The fixed core of a drone's rotor motor holds stator and bearings and bolts to the arm. Datum: the mount's top face, z upward on the rotor's axis.

- Mount: a flat top 76 mm along x and 68 mm across, its corners cut to a 44 mm radius about the axis, with open air beyond; a 38.1 mm recess 2 mm deep, M4 screws from below at (±24, ±28), and six 9 mm air holes on a 25 mm radius, at ±55, ±90 and ±125 degrees.
- Stator: bore 62 mm, from z = 12 to 38. Its coils lie between radii 36 and 46 mm.
- Two bearings 15 × 32 × 9 mm, at z = 6 to 15 and 36 to 45. A spring washer, 1 mm high when fitted, goes under the upper one.
- The spinning rim, 108 mm across, starts at z = 7. The rotor's roof is at z = 43.5 outside a 20 mm radius and at 49 within.
- Three 5 mm leads, 7 mm apart, leave toward -x just above the mount.
- Upward thrust 440 N, through the lower bearing; torque 20 N m.
- A fan above draws air upward. 1,200 a year.

Both bearings and the stator must share one axis, so this is a turned part in 6061, which also leads heat away from the stator.

The lower bearing enters from below and bears up against a shoulder at z = 15, which takes the 440 N directly. The upper seat is 1 mm deeper than its bearing, for the spring washer. Both seats are 32.02 mm. The stator is pressed onto a knurled 62.05 mm seat and stops on a shoulder at z = 12.

The base is a 100 mm disc, 6 mm thick, which ends 1 mm below the spinning rim. Its four M4 threads sit 36.9 mm from the axis, so 20 N m loads each screw with only 136 N sideways. A 38 mm spigot centres it on the mount.

Three curved slots in the base feed air to the coils, and six 9 mm holes continue the mount's vents behind the stator. A notch 24 mm wide lets the leads out within the base's thickness.

The model, in FreeCAD:

```python
"""Stator carrier. z counts from the axis of the arm's tube, 31 mm below the mount's top face. The rotor's fan draws air up through its inlets and between the coils, and through its vents behind the stator. The seat of the stator is knurled."""

import math
import FreeCAD as App
import Part
from FreeCAD import Vector

MOUNT_TOP = 31
MOTOR_SCREW = (24, 28)
PHASE_PITCH = 7
CARRIER_D, CARRIER_BASE, CARRIER_TOP, CARRIER_PILOT, CARRIER_NOTCH = 100, 37, 76, (38, 1.5), 15
VENT_R, VENT_D, VENT_ANGLES = 25, 9, (55, 90, 125)  # air ways behind the stator, on both sides of the tube
INLET_R, INLET_W, INLET_ARCS = 40.5, 10, ((0, 62), (90, 46), (270, 46))  # air inlets under the windings: the middle and the span of each
STATOR_BORE = 62
STATOR_Z = (43, 69)
BEARING = (15, 32, 9)
BEARING_ZS = (37, 67)
BEARING_SEAT = 32.02
WAVE_WASHER = (26.5, 31.5, 1)  # as fitted, 2.5 high when free: the lower outer ring is bonded, and the upper one floats on it with 100 N
LEAD = 0.5
SIDES = (-1, 1)


def sin(angle):
    return math.sin(math.radians(angle))


def cos(angle):
    return math.cos(math.radians(angle))


def polar(r, angle, z=0):
    return Vector(r * cos(angle), r * sin(angle), z)


MOTOR_SCREWS = [Vector(i * MOTOR_SCREW[0], j * MOTOR_SCREW[1], 0) for i in SIDES for j in SIDES]
MOTOR_VENTS = [polar(VENT_R, j * angle) for angle in VENT_ANGLES for j in SIDES]


def drill(points, d, bottom, top):
    return [Part.makeCylinder(d / 2, top - bottom, p + Vector(0, 0, bottom)) for p in points]


def turned(profile):
    """Revolves (radius, z) points about z."""
    points = [Vector(r, 0, z) for r, z in profile]
    face = Part.Face(Part.makePolygon(points + points[:1]))
    return face.revolve(Vector(0, 0, 0), Vector(0, 0, 1), 360)


def arc_slot(r, width, middle, span, bottom, top):
    """A slot with round ends along an arc about z."""
    start, end = middle - span / 2, middle + span / 2
    inner, outer = r - width / 2, r + width / 2
    arcs = [
        Part.Arc(polar(outer, start, bottom), polar(outer, middle, bottom), polar(outer, end, bottom)),
        Part.Arc(polar(outer, end, bottom), polar(r, end, bottom) + polar(width / 2, end + 90), polar(inner, end, bottom)),
        Part.Arc(polar(inner, end, bottom), polar(inner, middle, bottom), polar(inner, start, bottom)),
        Part.Arc(polar(inner, start, bottom), polar(r, start, bottom) + polar(width / 2, start - 90), polar(outer, start, bottom)),
    ]
    return Part.Face(Part.Wire([arc.toShape() for arc in arcs])).extrude(Vector(0, 0, top - bottom))


CARRIER_LOW = MOUNT_TOP - CARRIER_PILOT[1]
CARRIER_UNDER = [(CARRIER_PILOT[0] / 2 - LEAD, CARRIER_LOW), (CARRIER_PILOT[0] / 2, CARRIER_LOW + LEAD), (CARRIER_PILOT[0] / 2, MOUNT_TOP),
                 (CARRIER_D / 2 - 4, MOUNT_TOP), (CARRIER_D / 2, CARRIER_BASE - 2), (CARRIER_D / 2, CARRIER_BASE)]
CARRIER_OVER = [(STATOR_BORE / 2 + 2, CARRIER_BASE), (STATOR_BORE / 2 + 2, STATOR_Z[0]), (STATOR_BORE / 2 + 0.025, STATOR_Z[0]),
                (STATOR_BORE / 2 + 0.025, STATOR_Z[1] - 1), (STATOR_BORE / 2 - 0.5, STATOR_Z[1]), (18.5, STATOR_Z[1]), (18.5, CARRIER_TOP)]
WASHER_SEAT = BEARING_ZS[1] - WAVE_WASHER[2]
CARRIER_TOP_SEAT = [(BEARING_SEAT / 2 + LEAD, CARRIER_TOP), (BEARING_SEAT / 2, CARRIER_TOP - LEAD), (BEARING_SEAT / 2, WASHER_SEAT), (14, WASHER_SEAT)]
CARRIER_LOW_SEAT = [(BEARING_SEAT / 2 + LEAD, CARRIER_LOW), (BEARING_SEAT / 2, CARRIER_LOW + LEAD), (BEARING_SEAT / 2, BEARING_ZS[0] + BEARING[2]), (14, BEARING_ZS[0] + BEARING[2])]

part = turned(CARRIER_UNDER + CARRIER_OVER + CARRIER_TOP_SEAT + CARRIER_LOW_SEAT[::-1])
vents = drill(MOTOR_VENTS, VENT_D, MOUNT_TOP, STATOR_Z[1])
inlets = [arc_slot(INLET_R, INLET_W, middle, span, MOUNT_TOP, CARRIER_BASE) for middle, span in INLET_ARCS]
screws = drill(MOTOR_SCREWS, 4, MOUNT_TOP, CARRIER_BASE)

notch_w = 3 * PHASE_PITCH + 3
notch = Part.makeBox(2 * CARRIER_NOTCH, notch_w, CARRIER_BASE - MOUNT_TOP,
                     Vector(-CARRIER_D / 2 - CARRIER_NOTCH, -notch_w / 2, MOUNT_TOP))
notch = notch.makeFillet(4.5, [e for e in notch.Edges if e.BoundBox.ZLength > 1])

result = part.cut(vents + inlets + screws + [notch])
Part.show(result)
```
